Each moving contact of a three-pole breaker is built round a moulded carrier with a metal leg on either side. Three identical pins a pole go across it: one is its hinge, one takes the drive link, one carries the contact fingers.

- Stack to be held: 3 + 64 + 3 mm, with 0.2 mm of end play.
- Holes are 8 mm, in the fingers 8.2; the pieces turn by up to 16° on the pin.
- The drive link is 8 mm thick and sits in a slot 8.4 wide at the middle. In the worst fault it may push with 17 kN.
- Conductors carrying 630 A at 50 Hz pass within a few millimetres, so the pin must not heat in their field.
- It is fitted from one side, and must come out again for repair.
- Yearly need: 36,000.

The field rules out ordinary steel, so the pin is A-286, a stainless steel that stays practically non-magnetic even when cold drawn. At 36,000 a year it is cold headed from wire; the head costs no material that way, and only the clip groove is cut.

The shank is 7.94 mm, 0.06 under the hole, so that it slides in and the pieces turn. An 11 x 1.5 mm head stops it on one side. On the other, a groove of 7 mm diameter starts 70.2 mm from the head and takes an E-clip, which can be pulled off for repair.

The link loads the pin in double shear: 17,000/(2 x 49.5) = 172 MPa. Soft 304, the usual non-magnetic stainless steel, would yield at that. Bending is worse, because the cheeks beside the slot are only moulded. Even if they bear 150 MPa, each needs 8,500/(150 x 8) = 7.1 mm of the pin to take its half of the load. The moment at the middle is then 8,500 x (4.2 + 3.5 - 2) = 48,500 N mm, which on a section modulus of 49 mm³ gives about 1,000 MPa.

304 soft enough to be headed yields at some 300 MPa, less than a third of this; drawn hard enough to stand it, 304 can't be cold headed and turns magnetic. A-286 gets its full strength after heading: the wire is cold drawn only as far as the head allows, and the headed and grooved pin is aged to a proof strength of at least 1,000 MPa. Wire and ageing cost more than 304 would. The worst fault still takes the pin's surface right up to that strength, though a round pin gives way altogether only at 1.7 times the moment. The joint needs a fault test.

CAD program (build123d, mm):

```python
"""Carrier pin, of A-286 aged to a proof strength of 1,000 MPa: the drive link bends it."""

from math import asin, atan2, cos, degrees, dist, radians, sin
from build123d import *

def polar(radius, angle, centre=(0, 0)):
    return (centre[0] + radius * cos(radians(angle)), centre[1] + radius * sin(radians(angle)))


def heading(a, b):
    return degrees(atan2(b[1] - a[1], b[0] - a[0]))


def about(middle, width):
    return (middle - width / 2, middle + width / 2)


PLAY = 0.2  # between plates that turn side by side
FIT = 0.06
LEAD_IN = 0.4  # on a shoulder that pieces are pushed over
CLIP = {4: (9, 0.7), 5: (11, 0.7), 7: (14, 0.9), 9: (18.5, 1.1)}  # DIN 6799, by groove: outside, thickness
HOOK_GROOVE = (1.2, 2.4)  # depth and width, for the loop of a tension spring
CARRIER_W = 64
LEG_T = 3
PIN_D = 8
PIN_HEAD, PIN_GROOVE = (11, 1.5), 7
CARRIER_GRIP = CARRIER_W + 2 * LEG_T + PLAY
CUT = Mode.SUBTRACT


def belt(*discs):
    """A sketch whose edge runs anticlockwise round discs (centre, radius): 0 is a corner, a negative radius a hollow."""
    following = discs[1:] + discs[:1]
    normals = [heading(a, b) - 90 + degrees(asin((ra - rb) / dist(a, b))) for (a, ra), (b, rb) in zip(discs, following)]
    with BuildSketch() as sketch:
        with BuildLine():
            for (a, ra), (b, rb), into, out in zip(discs, following, normals, normals[1:] + normals[:1]):
                Line(polar(ra, into, a), polar(rb, into, b))
                if rb:
                    wrap = (out - into) % 360 if rb > 0 else -((into - out) % 360)
                    ThreePointArc(polar(rb, into, b), polar(rb, into + wrap / 2, b), polar(rb, out, b))
        make_face()
    return sketch.sketch


def outline(*corners, radius=0):
    """A polygon of corners (u, v) or (u, v, radius)."""
    if sum(a[0] * b[1] - a[1] * b[0] for a, b in zip(corners, corners[1:] + corners[:1])) < 0:
        corners = corners[::-1]
    discs = []
    for before, corner, after in zip(corners[-1:] + corners, corners, corners[1:] + corners[:1]):
        turn = (heading(corner, after) - heading(before, corner) + 180) % 360 - 180
        r = (corner[2] if len(corner) > 2 else radius) * (1 if turn > 0 else -1)
        discs.append((polar(r / cos(radians(turn / 2)), heading(before, corner) + 90 + turn / 2, corner), r))
    return belt(*discs)


def boxes(*spans, radius=0):
    """Rectangles, each from its two spans."""
    with BuildSketch() as sketch:
        for u, v in spans:
            with Locations((sum(u) / 2, sum(v) / 2)):
                if radius:
                    RectangleRounded(abs(u[1] - u[0]), abs(v[1] - v[0]), radius)
                else:
                    Rectangle(abs(u[1] - u[0]), abs(v[1] - v[0]))
    return sketch.sketch


def spin(*profile, mode=Mode.ADD):
    """Revolves a profile of (radius, z) about z."""
    revolve(outline(*profile).moved(Plane.XZ.location), Axis.Z, mode=mode)


def steps(start, *lengths, lead=0.4, lead_ins=()):
    """The profile of a turned shaft from z = start: (diameter, z at its end) for each step, chamfered at its ends and at the shoulders named."""
    profile = []
    for diameter, end in lengths:
        r = diameter / 2
        if start not in lead_ins:
            profile += [(r, start)]
        elif r > profile[-1][0]:
            profile += [(r - LEAD_IN, start), (r, start + LEAD_IN)]
        else:
            before, _ = profile.pop()
            profile += [(before, start - LEAD_IN), (before - LEAD_IN, start), (r, start)]
        profile += [(r, end)]
        start = end
    (r0, z0), (r1, z1) = profile[0], profile[-1]
    return [(0, z0), (r0 - lead, z0), (r0, z0 + lead), *profile[1:-1], (r1, z1 - lead), (r1 - lead, z1), (0, z1)]


def grooved(diameter, groove, places, end):
    """Steps of a shaft with DIN 6799 grooves that begin at these places."""
    return [step for z in places for step in ((diameter, z), (groove, z + CLIP[groove][1] + 0.05))] + [(diameter, end)]


def hook_groove(diameter, at):
    depth, width = HOOK_GROOVE
    revolve(boxes(((diameter / 2 - depth, diameter), about(at, width))).moved(Plane.XZ.location), Axis.Z, mode=CUT)


grip = CARRIER_GRIP
beyond = 2.5
hook = None
fit = FIT

shank = PIN_D - fit
with BuildPart() as pin:
    spin(*steps(-PIN_HEAD[1], (PIN_HEAD[0], 0), *grooved(shank, PIN_GROOVE, [grip], grip + beyond)))
    if hook:
        hook_groove(shank, hook)

result = pin.part
```
